A wrap spring brake in a 38 mm drum needs the part that links it to a screw's 10 mm journal. From its front face, which a 13 mm axle presses on with 3,400 N, a 3 mm key runs from 1.3 to 11.3 mm and stands 1.2 mm proud; a nut clamps the rear on thread that starts at 13.3 mm. Two driving dogs, 20 mm wide, lie either side of the axis with 15.4 mm between them and end at 14.3 mm. Opposite the key, two spring tangs of 1.8 mm square wire lie 6.3 mm either side of centre and reach in to 6.6 mm from the axis; the coil is 34.4 mm inside. A dog must shift its tang before it drives this part with 3.5 N m, leaving the other tang free. The load, at 1.43 N m, must push a tang outward, either way. 3,000 a year.

Everything here depends on the order in which faces meet. The body is milled to 12 mm across its flats, 1.7 mm short of each dog, while the dogs sit only 0.5 mm from the tangs. A dog therefore loosens the spring first and drives the flat afterwards.

Between the tangs stands a tongue 7.8 mm wide, with 1.5 mm of play to each, so it does not push the trailing tang while driving. Its roots have a 3.5 mm radius. A rear flange, 37 mm across and 1.5 mm thick, keeps the coil from walking off.

The 10.05 mm bore leaves only about 1 mm of wall beside the flats. That is the thin spot, and a reason for 42CrMo4, tempered as bar so that nothing distorts after machining. The blank is turned, flats and tongue are milled, and the keyway is broached.

The model, in build123d:

```python
"""Brake cam."""

from build123d import *

FIT = 0.05
LEAD_IN, EDGE = 0.5, 0.3  # chamfers of seats, and of other edges
JOURNAL_D = 10
KEY_B = 3
KEY_IN_HUB = 1.4
WHEEL_W = 10
END_FLOAT = 0.2
HUB_FLANGE_D, HUB_FLANGE_L = 37, 2.5
FRICTION_T = 1
HUB_FACE_X = WHEEL_W / 2 + FRICTION_T
DOG_X = HUB_FACE_X + HUB_FLANGE_L
DOG_L = 14.5
DOG_PLAY, TANG_PLAY, TONGUE_PLAY = 1.7, 0.5, 1.5  # from dog to cam, from dog to tang, and from tang to tongue
CAM_X, CAM_D, CAM_W, CAM_FLANGE_L = DOG_X + END_FLOAT, 31, 12, 1.5
CAM_END_X = CAM_X + DOG_L + CAM_FLANGE_L
BRAKE_WIRE = 1.8
DOG_GAP = CAM_W + 2 * DOG_PLAY
TANG_Y = (DOG_GAP - BRAKE_WIRE) / 2 - TANG_PLAY
TONGUE_W, TONGUE_X, TONGUE_ROOT = 2 * (TANG_Y - TONGUE_PLAY) - BRAKE_WIRE, 6, 3.5
UP = (Align.CENTER, Align.CENTER, Align.MIN)


def rod(d, z0, z1, mode=Mode.ADD):
    with Locations((0, 0, z0)):
        Cylinder(d / 2, z1 - z0, align=UP, mode=mode)


def bore(d, z0, z1):
    rod(d, z0, z1, Mode.SUBTRACT)


def flats(across, z0, z1, reach=20):
    with Locations(*[(0, side * (across + reach) / 2, z0) for side in (-1, 1)]):
        Box(2 * reach, reach, z1 - z0, align=UP, mode=Mode.SUBTRACT)


def rims(builder, *places):
    """The circular edges at the given (diameter, z)."""
    circles = builder.edges().filter_by(GeomType.CIRCLE)
    return [e for e in circles if any(abs(e.radius - d / 2) < 1e-3 and abs(e.arc_center.Z - z) < 1e-3 for d, z in places)]


end = CAM_END_X - CAM_X
with BuildSketch() as rebates:
    with Locations(*[(-TONGUE_X, side * (TONGUE_W + CAM_D) / 2) for side in (-1, 1)]):
        with Locations((TONGUE_ROOT, 0)):
            RectangleRounded(CAM_D, CAM_D, TONGUE_ROOT, align=(Align.MAX, Align.CENTER))
with BuildPart() as cam:
    rod(CAM_D, 0, DOG_L)
    rod(HUB_FLANGE_D, DOG_L, end)  # keeps the spring on
    bore(JOURNAL_D + FIT, 0, end)
    chamfer(rims(cam, (CAM_D, 0)), LEAD_IN)
    chamfer(rims(cam, (JOURNAL_D + FIT, 0)), EDGE)
    flats(CAM_W, 0, DOG_L)  # the dogs drive it here
    extrude(rebates.sketch, DOG_L, mode=Mode.SUBTRACT)  # leave the tongue between the spring's tangs
    Box(JOURNAL_D / 2 + KEY_IN_HUB, KEY_B, end, align=(Align.MIN, Align.CENTER, Align.MIN), mode=Mode.SUBTRACT)

result = cam.part
```
